Six posts join the two frame plates of a light quadcopter.

- The plates' facing surfaces are 25 mm apart.
- An M2 screw enters each end on the post's axis and reaches 4 mm into it.
- Propeller tips sweep past 4.1 mm from the axis of the front two posts.
- Soft sleeves with a 3.85 mm bore are pushed over the rear two by hand and must grip.
- The upper plate carries a battery that pulls with 12 N in a hard turn. Assume that one post may take it all.
- Posts are fitted and removed by students, with hand tools.
- Mass matters; 18,000 are needed a year.

A 4 mm round post suits both tight neighbours. It leaves 2.1 mm to the propeller tips and stretches the soft sleeves by 0.15 mm. It still has a 1 mm wall round an M2 thread, and at least 0.6 mm under the knurl's grooves. Even there the section is 4.9 mm², so 12 N gives 2.4 MPa, and light 6061 aluminium is ample.

I turn it from drawn 4 mm bar. Rolling the knurl raises the surface by a tenth or two of a millimetre, which would more than double the sleeves' stretch. The bar is therefore first turned down by that much, set on a trial piece, so that the knurl's crests end at 4 mm. Each end is faced, drilled 7 mm deep and threaded for 5.5 mm. The screw's 4 mm therefore never reaches the end of the thread, and the middle stays solid. The outside is knurled to give fingers a hold while the screws are tightened. Chamfers of 0.3 mm lead the sleeves on.

The part in CadQuery (millimetres):

```python
"""Standoff. Its outside is diamond knurled."""

import cadquery as cq

M2 = 2
M2_PITCH = 0.4
POST_D, POST_L, POST_BREAK = 4, 25, 0.3
POST_THREAD, POST_DRILLED = 5.5, 7

post = (
    cq.Workplane("XY")
    .circle(POST_D / 2)
    .extrude(POST_L)
    .edges("%CIRCLE")
    .chamfer(POST_BREAK)
)
for end in (">Z", "<Z"):
    post = post.faces(end).workplane(origin=(0, 0, 0)).hole(M2, POST_THREAD)
    post = post.faces(end).workplane(origin=(0, 0, 0)).hole(M2 - M2_PITCH, POST_DRILLED)

result = post
```
